In a cable-driven speedometer, a ring magnet 22 mm across and 4 mm long spins on a 4 mm shaft at up to 6,000 rpm and drags a thin aluminium cup round with it. This part turns with the magnet and closes its magnetic path outside the aluminium. Taking the magnet's rear face as zero and forward as positive, the aluminium cup has an outside diameter of 23.8 mm, its rim at 1.0 mm and the outside of its floor at 5.4 mm. Gear teeth pass 1.7 mm behind zero, and number drums begin 5.7 mm in front. A shoulder on the shaft, 7.4 mm across, can locate the part from behind. 20,000 a year.

The magnetic path needs soft iron close round the aluminium cup, so this is a second, larger cup of DC01 steel, 0.8 mm thick. It is blanked, drawn, pierced, tumbled and zinc plated.

The bore is 25.2 mm, which leaves 0.7 mm to the turning aluminium. More would weaken the field, since the whole gap from magnet to steel is already 1.6 mm.

The magnet is glued to the floor inside. The wall is 4.7 mm deep, so it covers the magnet's full 4 mm and stops 1 mm short of the drums. The floor fits between the magnet and the shaft's shoulder and clears the gear teeth by 0.9 mm. Its 4.1 mm hole slips over the shaft for soldering.

The inner corner radius is 1.6 mm, two thicknesses, for an easy draw. The aluminium cup's rim stays 1 mm off the floor and so clears it.

The model, in CadQuery:

```python
"""Field cup."""

import cadquery as cq

CUP_T = 0.4
AIR_GAP = 0.5
MAGNET_D = 22
IRON_T = 0.8
JOURNAL_D = 4


def cup(bore, depth, t, corner, holes):
    """A drawn cup: its floor's inner face on z = 0, its mouth upward."""
    r = bore / 2
    inside = cq.Workplane("XY").circle(r).extrude(depth).edges("<Z").fillet(corner)
    p = (
        cq.Workplane("XY", origin=(0, 0, -t))
        .circle(r + t)
        .extrude(depth + t)
        .edges("<Z")
        .fillet(corner + t)
        .cut(inside)
    )
    for d, at in holes:
        p = p.cut(cq.Workplane("XY", origin=(0, 0, -t)).pushPoints(at).circle(d / 2).extrude(t))
    return p


CUPS = {  # bore, depth, thickness, corner radius, holes
    "field": (MAGNET_D + 4 * AIR_GAP + 2 * CUP_T + 0.4, 4.7, IRON_T, 1.6, [(JOURNAL_D + 0.1, [(0, 0)])])}

result = cup(*CUPS["field"])
```
